A small loudspeaker in a talking toy must not buzz or come loose when the toy is dropped from 850 mm. This part clamps it into the toy's back shell.

Take the speaker's front face as zero and measure toward its magnet. The speaker weighs 9 g, is 36 mm across and has a 0.7 mm board gasket on its face. Its rim is 1.2 thick with the gasket, and may be pressed outside a radius of 16 only. Behind the rim the basket narrows to 15.3 mm radius; the magnet ends at 5.5, and two wires leave the basket 11 mm from the centre. The shell's seat has a round wall of 18.2 mm radius about the rim, up to 1.5. Two bosses stand 23 mm either side of the centre and end at 7, with pilots for 2.6 mm screws. A circuit board's plugs begin about 26 mm beyond the bosses. 60,000 a year.

The speaker's rim is the only place to press, and pressing all round it stops a buzz better than two clips would. So this is a ring with two ears.

An upstand, 16.2 to 17.9 mm in radius, stands toward the rim. From the bosses' ends at 7 to the rim's back at 1.2 is 5.8 mm. An upstand of just that height would leave no squeeze, and the board gasket on the speaker's face is too stiff to fill a gap. Allow 0.3 either way for the scatter of mouldings and speaker: the rim could then be loose by up to 0.3 mm, and buzz. So the upstand is 5.0 mm high and ends at 2.0, just short of the seat's wall. A ring of soft closed-cell foam is stuck on its end, 1.5 thick and 16.3 to 17.8 mm in radius, and goes on inside the wall to the rim. The foam is squeezed to 0.8, and over that scatter to between 0.5 and 1.1, so it always presses. In a drop the upstand stops the speaker before it has moved back 1.1 mm, and the wall, up to 1.5, still keeps it in its seat.

The base is 1.6 mm thick and carries the upstand's load to the ears, which are 7 mm wide with 2.9 mm holes. The middle stays open, 32.4 mm across, so magnet and wires pass freely and the cone can breathe.

ABS is stiff enough for 9 g and the push of soft foam. The ring stands in one half of a plain two-plate mould, and the gate is on an ear, clear of the pressing edge.

CAD program (CadQuery, mm):

```python
"""Speaker retainer. z = 0 is the face that lies on the bosses, at 7 in the brief, and z points toward the speaker.

SPEAKER_Y (the speaker's front face) and RETAINER_Y (the bosses' ends) count from the middle of the toy's body.
"""

import math
import cadquery as cq

THIN = 1.6  # inner mouldings
CLEAR_D = 2.9
SPEAKER_Y = 24
RETAINER_Y = 17
FOAM_FITTED = 0.8  # a ring of soft closed-cell foam, 1.5 thick when free, is stuck on the upstand's end and squeezed to this
RETAINER_SCREWS = [(-23, 0), (23, 0)]

rim = SPEAKER_Y - 1.2 - RETAINER_Y
end = rim - FOAM_FITTED  # of the upstand

ears = cq.Workplane("XY").slot2D(math.dist(*RETAINER_SCREWS) + 7, 7).extrude(-THIN)
upstand = (
    cq.Workplane("XZ")
    .polyline([(16.2, 0), (17.9, 0), (17.8, end), (16.3, end)])
    .close()
    .revolve(360, (0, 0, 0), (0, 1, 0))
)
retainer = (
    cq.Workplane("XY")
    .circle(18.1)
    .extrude(-THIN)
    .union(ears)
    .pushPoints([(0, 0)])
    .circle(16.2)
    .cutThruAll()
    .pushPoints(RETAINER_SCREWS)
    .circle(CLEAR_D / 2)
    .cutThruAll()
    .union(upstand)
)

result = retainer
```
